- Joins a camera's lens unit to the motor that rolls it, and takes heat from the image sensor.
- Datum: the lens axis, with z forward from the head's tilt axis.
- Motor bell behind: 34 mm across, face at z = −25, four M2 screws on an 11.5 mm radius, at 45° and every 90° from there, pilot 15 mm across and 1.5 mm high. The sensor board's leads come forward through the motor's hollow shaft, 7 mm in bore, and need an open way.
- Lens in front: rear face at z = −14.5, with a 34.9 mm pilot standing 1.1 mm back from it. Four 2.2 mm screws enter it on a 19.4 mm radius, at 45°, 165°, 225° and 345°.
- Between them: a sensor board, 41 mm across, cut away 5.4 mm wide round those screws, rear face at z = −18. The sensor gives off 0.6 W; a 7 × 3.6 mm patch at (0, −11.6) may be touched.
- End stops on the fixed frame: from radius 18.5 outward, reaching forward to z = −31.5, with near flanks 140° either side of +y. Roll is ±135°.
- Room: radius 22.8 mm.
- Load: a 115 g lens unit, 0.042 N·m at a stop.
- 30,000 a year.

The lens must run true to the roll axis, and the sensor's heat needs metal. Aluminium A380, die-cast and then machined on both seats, gives both.

A 2 mm plate meets the bell. Four posts rise 8.5 mm from it, past the sensor board, to the lens. One bore of 35 mm shaves the posts' inner flanks over 1.5 mm, and these four arcs centre the lens with 0.1 mm of play. The lens screws pass through the posts from behind.

A pad of metal ends 1.2 mm behind the sensor board. Through a thermal pad of 6 W/mK, 0.6 W costs about 5 K there.

The roll stop is a lug 10° wide at radii 18.5 to 21.5. It hangs beside the bell to z = −34 and overlaps the frame's stops by 2.5 mm. At 0.042 N·m it feels only about 2 N.

CAD program (CadQuery, mm):

```python
"""Lens cradle. Carries the lens on the roll drive and spreads the sensor's heat"""

import math
import cadquery as cq

DRAFT_OUT = 1.5  # die castings, outside and deep cores
DRAFT_IN = 3  # die castings, inside
DRAFT_LOW = 5  # die castings, shallow pockets
HEAT_GAP = 1.2
LEAD_IN = 0.4  # at the mouth of a bored pilot

# the roll drive
SCREW = 2
BELL_CIRCLE = 11.5
BELL_ANGLES = (45, 135, 225, 315)
BELL = 32.4 + 1.6
HEAD = 10 + 5  # the shaft's head is the pilot in the driven link

ROLL_OUTPUT = -25
ROLL_STOP_RADII = (18.5, 21.5)
ROLL_LUG = 10
BARREL_R = 22
BACK_PLATE_Z = -14.5
SENSOR_BOARD_Z = -18
CRADLE_SCREWS = (19.4, (45, 165, 225, 345))
LENS_PILOT = (35, 1.1)
CRADLE_PLATE = 2


def slope(degrees):
    return math.tan(math.radians(degrees))


def polar(radius, degrees):
    return radius * math.cos(math.radians(degrees)), radius * math.sin(math.radians(degrees))


def around(radius, angles):
    return [polar(radius, a) for a in angles]


def posts(places, d, root, tip, draft=0):
    """Round posts, or cored holes; d holds at the tip."""
    height = tip - root
    return (
        cq.Workplane(origin=(0, 0, root))
        .pushPoints(places)
        .circle(d / 2 + height * slope(draft))
        .extrude(height, taper=draft)
    )


def sector(z, radii, first, last):
    inner, outer = radii
    middle = (first + last) / 2
    return (
        cq.Workplane(origin=(0, 0, z))
        .moveTo(*polar(inner, first))
        .lineTo(*polar(outer, first))
        .threePointArc(polar(outer, middle), polar(outer, last))
        .lineTo(*polar(inner, last))
        .threePointArc(polar(inner, middle), polar(inner, first))
        .close()
        .val()
    )


def lug(radii, first, last, root, tip):
    """A stop lug. Its flanks lie on two radial lines 1.2 below its tip, where it meets its mate."""
    height = abs(tip - root)
    rate = math.degrees(slope(DRAFT_OUT) / radii[0])
    more, wider, narrower = height * slope(DRAFT_OUT), (height - 1.2) * rate, 1.2 * rate
    foot = sector(root, (radii[0] - more, radii[1] + more), first - wider, last + wider)
    end = sector(tip, radii, first + narrower, last - narrower)
    return cq.Workplane(obj=cq.Solid.makeLoft([foot, end], True))


STOCK = 0.3  # left on a casting's seats

CRADLE_TOP, CRADLE_FLAT = ROLL_OUTPUT + CRADLE_PLATE, BARREL_R - 0.1
HEAT_PAD_AT, HEAT_PAD_SIZE = (0, -11.6), (7, 3.6)  # behind the sensor board, below the sensor

face = ROLL_OUTPUT - STOCK
screw_places = around(*CRADLE_SCREWS)
bell_places = around(BELL_CIRCLE, BELL_ANGLES)

cradle = posts([(0, 0)], 2 * BARREL_R + 0.2, face, CRADLE_TOP, DRAFT_IN)

# a flat for the gate
cradle = cradle.cut(
    cq.Workplane(origin=(CRADLE_FLAT, 0, face))
    .box(BARREL_R + 1 - CRADLE_FLAT, 12, CRADLE_TOP - face, centered=(False, True, False))
)

cradle = cradle.union(posts(screw_places, 4.3, CRADLE_TOP - 0.5, BACK_PLATE_Z, 2.5))
cradle = cradle.union(posts(bell_places, 4.2, CRADLE_TOP - 0.5, ROLL_OUTPUT + 3.6, DRAFT_LOW))

pad_root = CRADLE_TOP - 0.5
pad_height = SENSOR_BOARD_Z - HEAT_GAP - pad_root
pad_more = 2 * pad_height * slope(DRAFT_LOW)
heat_pad = (
    cq.Workplane(origin=(*HEAT_PAD_AT, pad_root))
    .rect(HEAT_PAD_SIZE[0] + pad_more, HEAT_PAD_SIZE[1] + pad_more)
    .workplane(offset=pad_height)
    .rect(*HEAT_PAD_SIZE)
    .loft(ruled=True)
)
cradle = cradle.union(heat_pad)
cradle = cradle.union(
    lug(ROLL_STOP_RADII, 90 - ROLL_LUG / 2, 90 + ROLL_LUG / 2, face + 0.3, ROLL_OUTPUT - 9)
)

# seat of the bell
cradle = cradle.cut(posts([(0, 0)], BELL + 0.8, face, ROLL_OUTPUT))

# takes the pilot with 0.03 of play, and has a lead-in at its seat
r = (HEAD + 0.03) / 2
pilot_bore = (
    cq.Workplane("XZ")
    .polyline([
        (0, ROLL_OUTPUT - 1),
        (r + LEAD_IN, ROLL_OUTPUT - 1),
        (r + LEAD_IN, ROLL_OUTPUT),
        (r, ROLL_OUTPUT + LEAD_IN),
        (r, CRADLE_TOP),
        (0, CRADLE_TOP),
    ])
    .close()
    .revolve(360, (0, 0), (0, 1))
)
cradle = cradle.cut(pilot_bore)

# seat of the lens
cradle = cradle.cut(posts([(0, 0)], LENS_PILOT[0], BACK_PLATE_Z - LENS_PILOT[1] - 0.4, BACK_PLATE_Z))

# threads at the major diameter, and clearance holes
cradle = cradle.cut(posts(bell_places, SCREW, ROLL_OUTPUT, ROLL_OUTPUT + 4.6))
cradle = cradle.cut(posts(screw_places, 2.4, face, BACK_PLATE_Z + 0.7))

result = cradle
```
